When the comb of our 96-well bead processor is pushed down into a plate, something must back its thin flange from above and still let the magnet rods through. That is this part.

The comb's flange measures 85.48 x 127.76 x 2 mm. It has 8 x 12 sleeves at 9 mm pitch, with mouths 5.3 mm across, and a 4 mm rod enters each. From the comb's middle, two cross bars lie at y = ±68.2. Each offers a flat seat 8 mm wide and 86.4 mm long, level with the flange's upper face, with M2.5 threads at x = ±30.

Two sprung jaws hook under the flange's long edges, and when shut must come to rest against this part at x = ±43.1. The rods' plate comes down to 6 mm above the flange. If the lift stalls, the comb presses upward with 140 N, spread over its length. The part is wiped with ethanol. Quantity: 400 a year.

The rods need openings and the flange needs support, within 6 mm of height. A flat plate does both. I laser-cut it from 2.28 mm stainless 304 and passivate it.

Six square windows of 33.5 mm each let 4 x 4 rods through. The bars between them are 2.5 mm wide. They fit the 3.7 mm of flange between neighbouring sleeve mouths, and stay 1.25 mm from the rods. So the flange is backed in its middle as well as round its edge.

The plate is 86.2 mm wide, because its long edges are the jaws' stops. It is 144.4 mm long and covers both bars, where four screws hold it.

Across a window only 19.2 mm of width is left. With 140 N spread over the comb's length, the moment in the middle is 70 x (68.2 - 31.9) = 2,540 N mm, or 153 MPa. In 1.52 mm sheet it would be 343 MPa, above this steel's yield of about 205.

The part in build123d (millimetres):

```python
"""Grid. Backs the comb's flange; its bars lie between the rods."""

from build123d import *

HEAVY = 2.28
PITCH = 9
BAR_Y = 68.2
BAR_W = 8
GRID_SCREW_X = 30
WEB_X = 43.1
CLEAR = {2.5: 2.9, 3: 3.4, 4: 4.5, 5: 5.5}  # clearance holes

with BuildPart() as p:
    with BuildSketch():
        RectangleRounded(2 * WEB_X, 2 * BAR_Y + BAR_W, 1)
        with GridLocations(4 * PITCH, 4 * PITCH, 2, 3):
            RectangleRounded(4 * PITCH - 2.5, 4 * PITCH - 2.5, 1, mode=Mode.SUBTRACT)
        with GridLocations(2 * GRID_SCREW_X, 2 * BAR_Y, 2, 2):
            Circle(CLEAR[2.5] / 2, mode=Mode.SUBTRACT)
    extrude(amount=HEAVY)

result = p.part
```
